A drone's wing comes apart 150 mm to the right of its centre line. This rib closes the fixed centre section there and locates the removable panel.

Distances in mm; y aft of the leading edge, z above the chord plane, depth inward from the joint plane.

- Section: chord 200, 13% thick, 3% camber, skins 0.8.
- A carbon sleeve, 18 outside, lies at y 40, z 4.1 and ends 1 deep. It carries the bending, together with a tube, 16 outside, that is bonded in it and runs on into the panel. The skins must be free to grow along the sleeve.
- Two aluminium tongues, 12 wide and 4 thick, at y 20 and y 147, underside at z 2.4, reach 22 deep.
- They hold the panel against a twist of 3 N m: 24 N up on one, 24 N down on the other.
- An electrical socket, 17 x 8 x 11, centre y 82, z 6, mates blind and needs some float.
- Yearly need 100.

The rib carries three kinds of socket at different depths inside a curved outline. Sintered nylon makes that in one piece; a flat rib would need blocks glued on.

The plate is 3.35 mm thick, ends 0.15 mm inside the skins for epoxy, and is bonded to them. The sleeve runs through an 18.3 mm bore in a boss and isn't bonded, so the skins can grow past it.

Each tongue has a closed slot 22 mm deep with 0.15 mm of epoxy room all round and a 3 mm floor, on which it stops. The 127 mm between them keeps the twisting forces small.

The socket's pocket is 0.4 mm larger on each side and has a 1.5 mm ledge behind, so the socket can shift in soft adhesive and still be pushed against. Three 9 mm holes lighten the plate.

CAD program (CadQuery, mm):

```python
"""Right end rib. x runs from the wing's centre line to the left: the joint plane is at x = -150, and depth runs toward +x."""

import math
import cadquery as cq

BOND = 0.15  # epoxy line
SLIP = 2 * BOND  # play of a tube in a printed bore, bonded or not
CENTRE_HALF = 150
ROOT_CHORD = 200
WING_FOIL = (0.13, 0.03)  # thickness and camber
EDGE = 0.9  # half thickness of a trailing edge
SHORT_SKIN = 0.8
RIB_NOSE = 4  # the rib starts so far behind the leading edge
SPAR_Y, SPAR_Z = 40, 4.1
CENTRE_SLEEVE = (18, 16, -149, 149)
TONGUES, TONGUE_W, TONGUE_T, TONGUE_Z, TONGUE_X = (20, 147), 12, 4, 2.4, (128, 173)
PLUG_Y, PLUG_Z, PLUG_W, PLUG_H, PLUG_L = 82, 6, 17, 8, 11  # at the panel joints
PLUG_FLOAT, PLUG_LEDGE = 0.4, 1.5  # those that mate blind stand on a ledge in silicone adhesive, with so much play, and find each other by their chamfers
SIDES = (1, -1)


def cos(degrees):
    return math.cos(math.radians(degrees))


def foil_heights(y, chord, shape):
    """Top and bottom of a four-digit aerofoil, y behind its nose."""
    u, (thick, camber) = y / chord, shape
    half = 5 * thick * chord * (0.2969 * u**0.5 - 0.126 * u - 0.3516 * u**2 + 0.2843 * u**3 - 0.1036 * u**4) + EDGE * u
    middle = camber * chord * ((0.8 * u - u * u) / 0.16 if u < 0.4 else (0.2 + 0.8 * u - u * u) / 0.36)
    return middle + half, middle - half


def foil_points(chord, shape, depth=0.0, count=20):
    """Points of the aerofoil, depth under the outer face, from the bottom of the trailing edge round the nose to its top."""
    sides = []
    for side, out in enumerate(SIDES):
        points = [(depth, 0)]
        for k in range(1, count + 1):
            y = (chord - depth) * (1 - cos(144 * k / count)) / (1 - cos(144))
            z = foil_heights(y, chord, shape)[side]
            rise = (z - foil_heights(y - 0.01, chord, shape)[side]) / 0.01
            shift = out * depth / math.hypot(1, rise)
            points.append((y + rise * shift * (k < count), z - shift))
        sides.append(points)
    return sides[1][:0:-1] + sides[0]


def station(depth):
    """Workplane at that depth behind the joint plane: local x is y, local y is z."""
    return cq.Workplane("YZ", origin=(depth - CENTRE_HALF, 0, 0))


def pocket(grow, start, end):
    return station(start).center(PLUG_Y, PLUG_Z).rect(PLUG_W + 2 * grow, PLUG_H + 2 * grow).extrude(end - start)


def make_right_end_rib():
    """The rib at the panel joint, with sockets for the sleeve, the tongues and the plug."""
    points = foil_points(ROOT_CHORD, WING_FOIL, SHORT_SKIN + BOND)
    seat = station(0).spline(points, parameters=list(range(len(points)))).close().extrude(30)

    rib_end = ROOT_CHORD - 10
    rib = station(BOND).center((RIB_NOSE + rib_end) / 2, 5).rect(rib_end - RIB_NOSE, 50).extrude(3.5 - BOND)
    rib = rib.union(station(1).center(SPAR_Y, SPAR_Z).circle((CENTRE_SLEEVE[0] + 3) / 2).extrude(14))
    rib = rib.union(pocket(2, 1, PLUG_L + PLUG_LEDGE))
    rib = rib.union(station(1).pushPoints([(y, 14.5) for y in TONGUES]).rect(TONGUE_W + 4, 31).extrude(24))
    rib = rib.intersect(seat)

    rib = rib.cut(station(0).center(SPAR_Y, SPAR_Z).circle((CENTRE_SLEEVE[0] + SLIP) / 2).extrude(20))
    rib = rib.cut(pocket(PLUG_FLOAT, 0, PLUG_L + BOND)).cut(pocket(-PLUG_LEDGE, 0, 20))
    # the tongue stops on the floor of its slot
    slots = (
        station(0)
        .pushPoints([(y, TONGUE_Z + TONGUE_T / 2) for y in TONGUES])
        .rect(TONGUE_W + 2 * BOND, TONGUE_T + 2 * BOND)
        .extrude(CENTRE_HALF - TONGUE_X[0])
    )
    rib = rib.cut(slots)
    return rib.cut(station(0).pushPoints([(y, 5.6) for y in (65, 108, 126)]).circle(9 / 2).extrude(4))


result = make_right_end_rib()
```
